- Keeps a robot's cables off the fast rotor of the hollow reducer that rolls its forearm.
- Datum: the forearm hub's inner face; depths run from it toward the elbow.
- The hub has a 32 bore, 9 deep, which ends on the reducer's output face. That face has a 24.6 hole.
- A steel ring with a 24 hole lies on the datum face and shuts the bore.
- Beyond the output, the rotor's 19 bore turns at up to 4,100 rpm. Its last screw heads end at depth 81.5.
- Four cables of 5 mm and one of 3.5 mm pass through, within a 14.6 circle. They twist up to 180° each way.
- 600 a year.

Between cables 14.6 across and a rotor bored 19 there are 2.2 mm on each side. A 15 bore and an 18 outside split that into 0.2 mm round the cables, a 1.5 mm wall and 0.5 mm of air to the rotor.

Acetal is smooth enough for the twisting cables and does no harm if it touches the rotor. The tube is drilled from rod and turned against the tailstock, since the thin wall would bend away from the tool.

The head is 31.9 across and 9 long, which fills the hub's bore. It rests on the output face round the 24.6 hole, and the steel ring holds it down, so it needs no screws of its own.

At 82 long, the tube just passes the last turning screw heads. Both mouths open by 0.6 mm on the radius, so no cable bends over a sharp edge.

CAD program (CadQuery, mm):

```python
"""J4 cable tube."""

import cadquery as cq

J4_SEAM = 88
LEAD_IN = 0.5
TAPER = 1.75  # a tip's length for each mm of its rise, 30 degrees
J4_OUTPUT = 90
FOREARM_HUB = 11
BORE, OD, WIDTH = 15, 18, 82
J4_TUBE_HEAD = 32

flare = 0.6
run = TAPER * flare
bore_r, tube_r, head_r = BORE / 2, OD / 2, (J4_TUBE_HEAD - 0.1) / 2
start, shoulder = -WIDTH, J4_OUTPUT - J4_SEAM - FOREARM_HUB

# The half section, with every outside corner chamfered.
profile = [
    (tube_r - LEAD_IN, start),
    (tube_r, start + LEAD_IN),
    (tube_r, shoulder),
    (head_r - LEAD_IN, shoulder),
    (head_r, shoulder + LEAD_IN),
    (head_r, -LEAD_IN),
    (head_r - LEAD_IN, 0),
    (bore_r + flare, 0),
    (bore_r, -run),
    (bore_r, start + run),
    (bore_r + flare, start),
]

result = cq.Workplane("XZ").polyline(profile).close().revolve(360, (0, 0, 0), (0, 1, 0))
```
